A stainless pot in a freeze dryer hangs from a flange and runs at -55 °C. It needs insulation that also closes the gap to the cabinet's cover. Datum: the centre of the flange's underside, heights measured downwards.

1. Pot: 223 mm outside, bottom at 196. A copper coil on its wall is 242 mm across, from 62 to 166.
2. Leaving the pot: a 12.7 mm pipe down the axis, another to the right at 30, two 9.5 mm coil tails (one forward at 67, 116 mm left of the axis; one to the right at 161, 116 mm behind it), and a 3 mm probe reaching 40 mm forward from the wall at 109.
3. Leave no air space where frost could collect.
4. Pass at most 35 W with 80 K across it.
5. The flange's lower edge is 367 mm across. A sponge ring 10 mm wide lies round it, level with the underside, and needs a ledge that bears 50 kPa: the sponge takes 20 kPa at 25% squeeze, and the cover squeezes it about 44%, from 5 to 2.8 mm. Round the pot the underside has a weld groove 3 mm deep, from 229.4 to 243.4 mm across.
6. Four 25 mm posts stand at 150 mm either side and 70 mm fore and aft of the axis.
7. The axial pipe begins to bend at 229; end above that.

Make 200 a year.

Loose shells would leave air round the coil and pipes, so closed-cell foam is formed in place round the finished pot, in a jig that opens front to back. It takes the shape of every turn, pipe and probe. The rear coil tail runs sideways and would lock the jig, so the piece of jig in front of it is a loose block, drawn out along the tail first.

The body is 286 mm across, which gives 22 mm of foam over the coil and 10 mm of air to the posts. It ends at 221, with 25 mm under the pot. At 0.035 W/mK the side passes about 0.28 W/K and the floor 0.09 W/K, so 80 K drives about 30 W.

At the top a brim 10 mm thick spreads to 387 mm. It insulates the flange's underside, and its outer 10 mm is the ledge for the sponge ring. At 50 kPa that overhang bends with about 0.15 MPa, half of the 0.3 MPa or so that a rigid foam of 40 kg/m³ bears. Four 25.5 mm holes let the posts through the brim to the flange; loose plugs form them, and are drawn away from the flange before the jig opens.

A flat top would leave the flange's weld groove as an air space 7 mm wide and 3 deep round the pot. So a ring of foam stands on the brim there, 3 mm high and from 229.4 to 243.4 mm across. The foam is poured with the flange at the bottom so that the groove fills.

CAD program (CadQuery, mm):

```python
"""Foam jacket, in the cabinet's axes: x to the right, y to the back, z up from the floor.

The brief's datum, the centre of the flange's underside, is at (0, POT_Y, FLANGE_UNDER) = (0, 252, 318).
"""

import math

import cadquery as cq

THICK = 2
SEAL_W = (10, 15)
PANEL_FRONT = -3
PANEL_BACK = PANEL_FRONT + THICK
PORT_Z = 51
VALVE_X = -130
PORT_PITCH = 75
PUMP_X = VALVE_X + PORT_PITCH
POT_Y, FLANGE_TOP = 252, 332
FLANGE_T = 14
STEP_D = 367
SEAT_DEEP = 1.5
WELD_LIP, WELD_GROOVE = 3, (7, 3)  # the flange's lip round the pot, and the groove round that: width and depth
FLANGE_UNDER = FLANGE_TOP - FLANGE_T
POT_D, POT_H, POT_T, POT_R = 220, 196, 1.5, 20  # inside: 7.1 litres
CROWN_R = 400  # the floor is dished, to bear the vacuum and to drain
POT_FLOOR = FLANGE_UNDER + SEAT_DEEP - POT_H
PILLAR_D = 25
PILLARS = [(x, POT_Y + y) for x in (-150, 150) for y in (-70, 70)]
JACKET_D, JACKET_LOW, BRIM_D, BRIM_T = 286, 97, STEP_D + 2 * SEAL_W[0], 10
VACUUM_X, VACUUM_Z, ELBOW_X, ELBOW_LEG = 185, 288, 32, 38
PROBE_D, PROBE_L = 3, 40
HALF_INCH = (12.7, 1.2, 26)
PLAY, SOCKET = 0.1, 10
COIL_D = 9.5
COIL_PITCH = 13
COIL_TURNS = 7.25
COIL_TOP = FLANGE_UNDER - 67  # the thin wall above the coil keeps the flange's heat from it
COIL_R = POT_D / 2 + POT_T + PLAY + COIL_D / 2
COIL_LOW = COIL_TOP - COIL_PITCH * COIL_TURNS
COIL_IN = 118
BODY_L = 57
PIPE_END = PANEL_BACK + BODY_L - SOCKET
VACUUM_RUN = [(ELBOW_X + ELBOW_LEG + 2, POT_Y, VACUUM_Z), (VACUUM_X, POT_Y, VACUUM_Z), (VACUUM_X, POT_Y, PORT_Z), (PUMP_X, 110, PORT_Z), (PUMP_X, PIPE_END, PORT_Z)]
DRAIN_RUN = [(0, POT_Y, POT_FLOOR), (0, POT_Y, PORT_Z + 14), (VALVE_X, 84, PORT_Z), (VALVE_X, PIPE_END, PORT_Z)]
POT_PIPES = [(VACUUM_RUN[:3], HALF_INCH), ([(0, POT_Y, POT_FLOOR + POT_T), *DRAIN_RUN[1:3]], HALF_INCH)]
TAIL_Y = POT_Y + COIL_R
PROBE = (0, POT_Y - POT_D / 2 - POT_T, COIL_LOW + 4 * COIL_PITCH)  # on the wall, between two turns in the middle of the coil


def along(run, d, radius):
    """A bent rod, in its place in the cabinet."""
    path = cq.Wire.makePolygon([cq.Vector(*p) for p in run]).fillet(radius)
    plane = cq.Plane(origin=run[0], normal=cq.Vector(*run[1]) - cq.Vector(*run[0]))
    return cq.Workplane(plane).circle(d / 2).sweep(path)


def pot_form(grow):
    """The pot's form in its place, with a dished floor and a rounded knuckle."""
    crown, knuckle = CROWN_R + grow, POT_R + grow
    knuckle_x = POT_D / 2 - POT_R
    angle = math.asin(knuckle_x / (CROWN_R - POT_R))
    knuckle_z = CROWN_R - (CROWN_R - POT_R) * math.cos(angle)

    def on_crown(a):
        return crown * math.sin(a), CROWN_R - crown * math.cos(a)

    middle = (angle + math.pi / 2) / 2
    return (
        cq.Workplane("XZ", origin=(0, POT_Y, POT_FLOOR))
        .moveTo(0, -grow)
        .threePointArc(on_crown(angle / 2), on_crown(angle))
        .threePointArc(
            (knuckle_x + knuckle * math.sin(middle), knuckle_z - knuckle * math.cos(middle)),
            (POT_D / 2 + grow, knuckle_z),
        )
        .lineTo(POT_D / 2 + grow, POT_H)
        .lineTo(0, POT_H)
        .close()
        .revolve(360, (0, 0), (0, 1))
    )


def jacket_form():
    """The jacket's outside, in its place; the brim covers the flange's underside and carries the seal."""
    brim = FLANGE_UNDER - BRIM_T
    return (
        cq.Workplane("XY", origin=(0, POT_Y, JACKET_LOW))
        .circle(JACKET_D / 2)
        .extrude(brim - JACKET_LOW)
        .faces(">Z")
        .workplane()
        .circle(BRIM_D / 2)
        .extrude(BRIM_T)
    )


def coil_bed():
    """The room that the coil and its solder fillets take on the pot's wall."""
    start = cq.Plane((0, TAIL_Y, COIL_LOW), (0, -1, 0), (1, 0, 0))
    end = cq.Plane((-COIL_R, POT_Y, COIL_TOP), (1, 0, 0), (0, -1, 0))

    def section(plane):
        return cq.Workplane(plane).moveTo(COIL_D / 2, 0).slot2D(2 * COIL_D + PLAY, COIL_D + PLAY)

    helix = cq.Wire.makeHelix(COIL_PITCH, COIL_TOP - COIL_LOW, COIL_R).moved(
        cq.Location((0, POT_Y, COIL_LOW), (0, 0, 1), 90)
    )
    tails = [
        section(plane).extrude(3 * COIL_D).union(cq.Workplane(plane).circle(COIL_D / 2).extrude(COIL_IN))
        for plane in (start, end)
    ]
    return [section(start).sweep(helix, isFrenet=True), *tails]


def potted():
    """Pot, coil, pipes and probe, as they stand in the foam."""
    pipes = [along(run, d, radius) for run, (d, _, radius) in POT_PIPES]
    probe = (
        cq.Workplane("XZ", origin=PROBE)
        .workplane(offset=-POT_T)
        .circle(PROBE_D / 2)
        .extrude(POT_T + PROBE_L)
    )
    return [pot_form(POT_T), *coil_bed(), *pipes, probe]


jacket = jacket_form()
for solid in potted():
    jacket = jacket.cut(solid)

pillars = (
    cq.Workplane("XY", origin=(0, 0, FLANGE_UNDER - BRIM_T))
    .pushPoints(PILLARS)
    .circle((PILLAR_D + 0.5) / 2)
    .extrude(2 * BRIM_T)
)
jacket = jacket.cut(pillars)

lip_r = POT_D / 2 + POT_T + 0.2 + WELD_LIP
groove_fill = (  # leaves no air in the flange's weld groove
    cq.Workplane("XY", origin=(0, POT_Y, FLANGE_UNDER))
    .circle(lip_r + WELD_GROOVE[0])
    .circle(lip_r)
    .extrude(WELD_GROOVE[1])
)
jacket = jacket.union(groove_fill)

result = jacket
```
